Each of a drone's four lift motors has its controller underneath it, in a closed pod. We need the plate that carries the controller and gets rid of its heat: 480 a year.

Datum is the motor's axis, with y along the flight.
- The controller, 34 x 64 mm, sits on top with two M3 screws at (0, ±22), driven from below.
- Four pillars, tapped M3, hold the plate at (±25.5, ±14), also screwed from below.
- It closes a round opening of 84 mm in the pod's skin. The skin's outside is 2 mm below the pillars' ends.
- Screw heads are 5.7 mm across.

I expect about 30 W of heat in hover, for up to four minutes, with the rotor's wash outside. In cruise the air passes along y. It gets wet and dusty.

Heat has to go from a flat controller into moving air, so I want metal with fins outside. I mill it from 6061 plate. At 480 a year that needs no die, and the thin fins come out clean.

The disc is 82 mm across, 1 mm clear of the skin all round. Its base is 2 mm thick, so its underside is flush with the pod. Ten fins, 6 mm high and 1.7 mm thick, lie along the flight and add little drag. They raise the outer surface from 53 to about 129 cm². At 50 W/m²K, which I assume for the wash, that sheds 0.64 W/K, so 30 W would settle some 47 K above the air. That is to be tested.

The pitch of 8.5 mm is a third of 25.5, so every screw falls in the middle of a gap. The gaps are 6.8 mm wide and let the 5.7 mm heads sit flat on the base.

The model, in build123d:

```python
"""Cooling plate."""

from functools import cache
from build123d import *

FIN_PITCH, FIN_GAP, FINS = 8.5, 6.8, {"lift": 6, "pusher": 12}  # cooling fins and their heights
POD_POSTS = (6 * FIN_PITCH, 28)
COOLING_D = 82
COOLING_T = 2
CONTROLLER_HOLES = [(0, -22), (0, 22)]
CLEAR = {2.2: 2.5, 2.9: 3.2, 3: 3.4, 4: 4.5, 6: 6.6}


def corners(width, length):
    return [(i * width / 2, j * length / 2) for j in (-1, 1) for i in (-1, 1)]


DOWN = (Align.CENTER, Align.CENTER, Align.MAX)


def fin_channels(width):
    """X of the gaps between cooling fins."""
    count = int((width + FIN_GAP) / 2 / FIN_PITCH)
    return [k * FIN_PITCH for k in range(-count, count + 1)]


def finned(outline, base, height, screws):
    """A controller's plate above Z = 0, with fins below it that lie along the flight; its screws stand between them."""
    with BuildPart() as plate:
        extrude(outline, amount=base)
        extrude(outline, amount=-height)
        with Locations(*((x, 0) for x in fin_channels(outline.bounding_box().size.X))):
            Box(FIN_GAP, 200, height, align=DOWN, mode=Mode.SUBTRACT)
        with Locations(*screws, *CONTROLLER_HOLES):
            Hole(CLEAR[3] / 2, base)
    return plate.part


@cache
def make_cooling_plate():
    with BuildSketch() as outline:
        Circle(COOLING_D / 2)
    return finned(outline.sketch, COOLING_T, FINS["lift"], corners(*POD_POSTS))


result = make_cooling_plate()
```
